Two of these a year, for one telescope. Each carries a rubber ring that stops the telescope if its elevation drive runs away.

The post stands on the flat inner face of an aluminium fork leg; heights are from that face. The ring has a 16.1 mm bore, is 36 mm across and 20 mm high, and must sit from 22 to 42 mm, where it is glued to the post. The striker's flat flank comes in sideways and covers everything from 21 mm up. Once the ring is squeezed by 6 mm, metal must stop the striker, because beyond that the telescope hits its neighbours.

Peak side load is about 2 kN at 32 mm height. The land on the leg is 33 mm wide, between a large bore and the leg's edge; the post's axis is 16 mm from the bore. The moving cage passes at 53 mm. Vacuum.

The post needs a slim top for the ring and a stout foot that doubles as the hard stop. I turn it from 303 stainless bar as one stepped piece.

The top is 16 mm across, from 22 to 42 mm. The foot is 24 mm across and 22 mm high. The striker overlaps the foot by 1 mm, so it meets steel when the 18 mm ring radius has been squeezed to 12 mm: the 6 mm allowed.

One M6 screw runs down the middle, its head sunk 8 mm into the top. At the step, 2 kN acts 10 mm away, and 20 N·m on 390 mm³ gives 51 MPa. At the base the moment is 64 N·m. Tipping about the foot's rim, 11.5 mm from the axis, asks 5.6 kN of the screw, which yields near 9 kN. The foot's edge may lift for an instant at full load; I accept that for an emergency stop.

The part in build123d (millimetres):

```python
"""Buffer post."""

from typing import NamedTuple
from build123d import *

Z = Vector(0, 0, 1)
CUT = Mode.SUBTRACT


class Screws(NamedTuple):
    """A pattern of like screws. Each seat lies under a head, with its z axis pointing out of the work."""

    size: int
    length: int
    seats: list
    kind: str = "Screw"

    def on(self, *frames):
        return self._replace(seats=[frame * seat for frame in frames for seat in self.seats])

    def within(self, frame):
        return self.on(frame.inverse())


def facing(way, points):
    return [Location(Plane(point, z_dir=way)) for point in points]


def frame(origin, x_dir, z_dir):
    return Location(Plane(origin, x_dir, z_dir))


CLEARANCE = {3: 3.4, 4: 4.5, 5: 5.5, 6: 6.6, 8: 9, 10: 11}
HEAD = {3: 5.5, 4: 7, 5: 8.5, 6: 10, 8: 13, 10: 16}
BUFFER_Z = (22, 42)
BUFFER_POST_D = 16
BUFFER_FOOT_D = 24
BUFFER_SCREWS = Screws(6, 45, facing(Z, [(0, 0, BUFFER_Z[1] - 8)]))


def turned(*corners, mode=Mode.ADD):
    """A body about z through corners (diameter, z); a third number chamfers the corner, or rounds it if negative."""
    with BuildSketch(Plane.XZ) as section:
        with BuildLine():
            Polyline(*[(corner[0] / 2, corner[1]) for corner in corners], close=True)
        make_face()
        for d, z, *edge in corners:
            if edge:
                (chamfer if edge[0] > 0 else fillet)(section.vertices().sort_by_distance((d / 2, z, 0))[0], abs(edge[0]))
    revolve(section.sketch, Axis.Z, mode=mode)


def holes(seats, d, depth):
    with Locations(*seats):
        Cylinder(d / 2, depth, align=(Align.CENTER, Align.CENTER, Align.MAX), mode=CUT)


def clearance(screws, sunk=0):
    """Clearance holes for the screws, counterbored over their seats by sunk."""
    holes(screws.seats, CLEARANCE[screws.size], screws.length)
    if sunk:
        holes([seat * Pos(0, 0, sunk) for seat in screws.seats], HEAD[screws.size] + 1, sunk)


bore = CLEARANCE[BUFFER_SCREWS.size]
with BuildPart() as post:
    turned((bore, 0), (BUFFER_FOOT_D, 0, 0.5), (BUFFER_FOOT_D, BUFFER_Z[0]), (BUFFER_POST_D, BUFFER_Z[0]), (BUFFER_POST_D, BUFFER_Z[1], 0.5), (bore, BUFFER_Z[1]))
    clearance(BUFFER_SCREWS, sunk=8)

result = post.part
```
